For a small toy drone we need a propeller that turns anticlockwise, seen from above, and lifts 0.3 N at 12,500 rpm for no more than about 2.3 mN m. The datum is the top of the gear's hub below it. That hub is 3.15 mm across and stands 2.8 mm above the gear's face. A knurled steel spindle, 1.2 mm across, rises 2.95 mm from the datum and drives the propeller. It runs in a duct 81.8 mm across, whose upper edge is at least 6.6 mm above the datum; the blades should stay below that edge. Children replace it by hand, without tools, and it will strike fingers and furniture. Each craft has two, which makes 200,000 a year. Its other two rotors turn clockwise, on like spindles, and carry mirrored propellers of the same size and colour.

It will hit things and be replaced often, so it is PP: light, tough and cheap to mould in one shot.

The diameter is 70.3 mm, which leaves 5.7 mm to the duct for a dented wall or a bent blade. Three blades share the lift. They are widest, 11.2 mm, at 14 mm from the axis and narrow to about 7 mm at the tip. Their slope falls from about 24° there to 16° at the tip, because the tip moves faster. They are cambered aerofoils about 1 mm thick with edges of 0.35 mm, full nearly to the edge so that the plastic fills them.

The hub is 5.6 mm across and reaches 5.55 mm above the datum, so it stays below the duct's edge. Its lower end slips over the gear's hub and stops on it, 0.15 mm clear of the gear's face. Above, a 1.15 mm bore presses on the 1.2 mm knurl. That carries the torque without a screw, and a coned entry starts it straight.

Each blade has a letter A on its upper face, 3 mm high and raised 0.2 mm, 14 mm from the axis. Without it, nothing would show which hand the propeller is. The clockwise one fits the same spindle, and there it would push down and tip the craft over at take-off. With the letter on all three blades, the propeller stays in balance. An A looks the same in a mirror, so the clockwise propeller's designer is asked to leave it off.

The letter helps only if the craft has it too. The hull's designer is asked for an A 6 mm high, in grooves 1 mm wide and 0.6 mm deep, on the deck outside the front right and rear left ducts, where this propeller belongs. The letters only tell: a propeller of the wrong hand can still be pressed on.

CAD program (CadQuery, mm):

```python
"""Anticlockwise propeller."""

from math import radians, sqrt, tan
import cadquery as cq

DRAFT = 1.5
PIN_DRAFT = 0.6
PROP_R, HUB_D, HUB_TOP, HUB_L = 35, 5.6, 37.8, 8.2
BLADE_ROWS = (  # radius, leading edge ahead and below the hub's top, chord, fall of the trailing edge
    (1.5, 1.7, 0.3, 3.6, 1.4), (5.7, 1.6, 0.4, 6.8, 3), (9.9, 1.4, 0.5, 10.4, 4.8), (14.1, 1.2, 0.7, 11.2, 4.9), (18.3, 1, 0.9, 10.7, 4.3),
    (22.5, 0.8, 1.1, 9.9, 3.7), (26.7, 0.6, 1.4, 9, 3.1), (30.9, 0.4, 1.6, 8, 2.5), (35.1, 0.2, 1.8, 6.8, 2))
BLADE_EDGE, BLADE_T, CAMBER = 0.35, (1.1, 1), 0.04  # the greatest thickness at the root and at the tip
AEROFOIL = ((0, 0), (0.02, 0.5), (0.07, 0.8), (0.17, 0.95), (0.35, 1), (0.6, 0.92), (0.78, 0.78), (0.9, 0.55), (1, 0))  # share of the chord and of the swell; full nearly to its edges, so that it fills
MARK_AT, MARK_PROUD = (13.3, -4.4), 0.22  # the letter A, 14 mm from the axis; measured upright, which is 0.2 from the sloping face
GEAR_HUB_D = 3.2
GEAR_HUB_L = 4.4
BUSH_PROUD = 0.2
END_PLAY = 0.15
SHAFT_TOP = 35.2
SHAFT_COLLAR_H = 0.5
SPINDLE_D = 1.2
PROP_PRESS = 0.05
FRAME_Z = 27
SHAFT_Z = FRAME_Z + BUSH_PROUD + END_PLAY
GEAR_Z = SHAFT_Z + SHAFT_COLLAR_H
SPINDLE_Z = GEAR_Z + GEAR_HUB_L


def rise(run, angle):
    return run * tan(radians(angle))


def post(d, root, tip, angle=PIN_DRAFT):
    """A round feature along z that is d across at its tip and widens toward its root."""
    length = abs(tip - root)
    cone = cq.Solid.makeCone(d / 2 + rise(length, angle), d / 2, length, cq.Vector(0, 0, root), cq.Vector(0, 0, tip - root))
    return cq.Workplane(obj=cone)


def blade_point(row, hand, share):
    """A point of a blade's cambered middle line, a share of the chord behind its nose, as (y, z) below the hub's top."""
    _, ahead, below, chord, fall = row
    return hand * (ahead - share * chord), 4 * CAMBER * chord * share * (1 - share) - below - BLADE_EDGE - share * fall


def blade(hand):
    sections = []
    for row in BLADE_ROWS:
        swell = BLADE_T[0] + (BLADE_T[1] - BLADE_T[0]) * row[0] / PROP_R - BLADE_EDGE
        middle = [(*blade_point(row, hand, share), (BLADE_EDGE + part * swell) / 2) for share, part in AEROFOIL]
        upper, lower = ([(y, z + side * half) for y, z, half in middle] for side in (1, -1))
        section = (
            cq.Workplane("YZ", origin=(row[0], 0, 0))
            .spline(upper)
            .lineTo(*lower[-1])
            .spline(lower[::-1])
            .close()
        )
        sections.append(section.val())
    body = cq.Workplane(obj=cq.Solid.makeLoft(sections))

    _, ahead, _, chord, _ = BLADE_ROWS[-1]
    tip = sqrt(PROP_R**2 - (chord / 2) ** 2)
    middle_y = hand * (ahead - chord / 2)
    # rounds the corners of the tip
    end = (
        cq.Workplane("XY", origin=(tip - 5, middle_y, 0))
        .rect(10, chord + 2)
        .extrude(-HUB_L)
        .edges("|Z")
        .fillet(3)
    )
    outline = (
        cq.Workplane("XY", origin=(tip - 3 - PROP_R / 2, middle_y, 0))
        .rect(PROP_R, PROP_R)
        .extrude(-HUB_L)
        .union(end)
    )
    return body.intersect(outline)


def propeller(hand):
    """Hand 1 turns anticlockwise from above; z = 0 is the top of the propeller's own hub, and the datum, the top of the gear's hub, is z = -5.55."""
    prop = post(HUB_D - 0.2, -2, -HUB_L).union(post(HUB_D - 0.1, -2, 0, DRAFT))
    one_blade = blade(hand)
    for angle in (0, 120, 240):
        prop = prop.union(one_blade.rotate((0, 0, 0), (0, 0, 1), angle))
    prop = prop.cut(post(2.6, 0, -0.3, 30))
    # it sits on the gear's hub, which enters it, and grips the spindle above
    seat = SPINDLE_Z - HUB_TOP
    return (
        prop.cut(post(GEAR_HUB_D + 0.1, -HUB_L, seat))
        .cut(post(GEAR_HUB_D + 0.1, -HUB_L, 0.3 - HUB_L, 45))
        .cut(pressed_bore(SPINDLE_D - PROP_PRESS, SHAFT_TOP - SPINDLE_Z + 0.5).translate((0, 0, seat)))
    )


def blade_mark():
    """The raised A on an anticlockwise blade, its head outward: the blade again, a little higher, cut to the letter."""
    origin = (*MARK_AT, 0)
    inside = (
        cq.Workplane("XY", origin=origin)
        .polyline([(-1.6, -1), (0.9, 0), (-1.6, 1)])
        .close()
        .extrude(-HUB_L)
    )
    bar = cq.Workplane("XY", origin=origin).center(-0.5, 0).rect(0.5, 1.4).extrude(-HUB_L)
    letter = (
        cq.Workplane("XY", origin=origin)
        .polyline([(-1.5, -1.5), (1.5, -0.3), (1.5, 0.3), (-1.5, 1.5)])
        .close()
        .extrude(-HUB_L)
        .cut(inside)
        .union(bar)
    )
    return blade(1).translate((0, 0, MARK_PROUD)).intersect(letter)


def make_anticlockwise_propeller():
    """Only this hand has the A, which would look the same on a mirrored blade."""
    prop = propeller(1)
    mark = blade_mark()
    for angle in (0, 120, 240):
        prop = prop.union(mark.rotate((0, 0, 0), (0, 0, 1), angle))
    return prop


def pressed_bore(d, length):
    """A bore of this length, upward from where it is placed, with its lead-in."""
    return cq.Workplane("XY").circle(d / 2).extrude(length).union(post(d, 0, 0.25, 45))


result = make_anticlockwise_propeller()
```
